- Job: let the owner turn a thermometer's dial from behind with a small screwdriver.
- Datum: the inner face of the instrument's floor, heights positive towards the dial. The floor is 0.5 mm thick, with a hole of Ø4.15.
- It drives a toothed plate: 60 teeth, module 0.5, 20°, centre 19.5 mm from the hole, teeth from 1.3 to 1.8 mm.
- The dial's underside lies at 2.6 mm and must not be touched.
- Behind the floor there is room to -4 mm, inside an opening of Ø11.
- Smoke and rain must not pass the hole. The part must stay put in both directions and not turn by itself.
- The dial should move at least 13.5° each way, finely enough to set 1 K, which is 0.675°.
- Up to 170 °C; used once a year.
- 20,000 a year.

Pinion and screw are one piece of brass C260: headed in two blows, slotted and grooved, with its head hobbed. The plate and centre distance call for 18 teeth. One turn moves the dial 360 × 18/60 = 108°, so 1 K is 2.25° of screwdriver, fine enough by hand.

The pinion's face runs from 1.2 to 2.3 mm. It covers the plate's teeth and stays 0.3 mm short of the dial.

Below it, an Ø5 shoulder carries an O-ring of 1.5 mm cord in a 1.2 mm gap. That squeezes it by a fifth, seals the hole and adds friction. The shoulder stops 0.15 mm above the floor, so the ring, not metal, bears on it and holds the screw against its clip.

The Ø4 shank passes through to -2.6 mm. A groove of Ø3.2 takes a standard retaining clip behind the floor. The slot in the end is 0.8 mm wide and deep.

The part in CadQuery (millimetres):

```python
"""Reset screw."""

from math import acos, cos, pi, radians, sin, tan
import cadquery as cq

MODULE, PRESSURE_ANGLE, BACKLASH = 0.5, 20, 0.06  # backlash of each wheel
PINION_TEETH, PINION_H = 18, 1.1
SCREW_D = 4
SCREW_L = 2.6
SLOT_W = 0.8
SLOT_H = 0.8
ORING_D = 5
ORING_GAP = 1.2
SHOULDER_PLAY = 0.15  # the O-ring holds the screw against its clip
CLIP_GROOVE = 3.2
CLIP_T = 0.6
CLIP_PLAY = 0.05
CASE_T = 0.5


def gear_outline(teeth):
    """An involute spur wheel with a tooth on +x."""
    pitch_r, angle = MODULE * teeth / 2, radians(PRESSURE_ANGLE)
    flank = []
    for r in (pitch_r + MODULE * k for k in (-1.3, -0.5, 0, 0.5, 1)):
        roll = acos(min(pitch_r * cos(angle) / r, 1))
        half = (pi * MODULE / 2 - BACKLASH) / (2 * pitch_r) + tan(angle) - angle - tan(roll) + roll
        flank.append((r * cos(half), r * sin(half)))
    tooth = [(x, -y) for x, y in flank] + flank[::-1]
    return (
        cq.Sketch()
        .circle(pitch_r - 1.25 * MODULE)
        .push([cq.Location((0, 0, 0), (0, 0, 1), 360 * i / teeth) for i in range(teeth)])
        .polygon(tooth + tooth[:1])
        .reset()
        .clean()
    )


pinion = (
    cq.Workplane("XY", origin=(0, 0, ORING_GAP))
    .placeSketch(gear_outline(PINION_TEETH))
    .extrude(PINION_H)
)
shoulder = (
    cq.Workplane("XY", origin=(0, 0, ORING_GAP))
    .circle(ORING_D / 2)
    .extrude(-(ORING_GAP - SHOULDER_PLAY))
)
shaft = (
    cq.Workplane("XY", origin=(0, 0, ORING_GAP))
    .circle(SCREW_D / 2)
    .extrude(-(ORING_GAP + SCREW_L))
)
# groove for the clip
groove = (
    cq.Workplane("XY", origin=(0, 0, -CASE_T + CLIP_PLAY))
    .circle(SCREW_D)
    .circle(CLIP_GROOVE / 2)
    .extrude(-CLIP_T - CLIP_PLAY)
)
slot = cq.Workplane("XY", origin=(0, 0, -SCREW_L)).box(
    2 * SCREW_D, SLOT_W, SLOT_H, centered=(True, True, False)
)
screw = pinion.union(shoulder).union(shaft).cut(groove).cut(slot)

result = screw
```
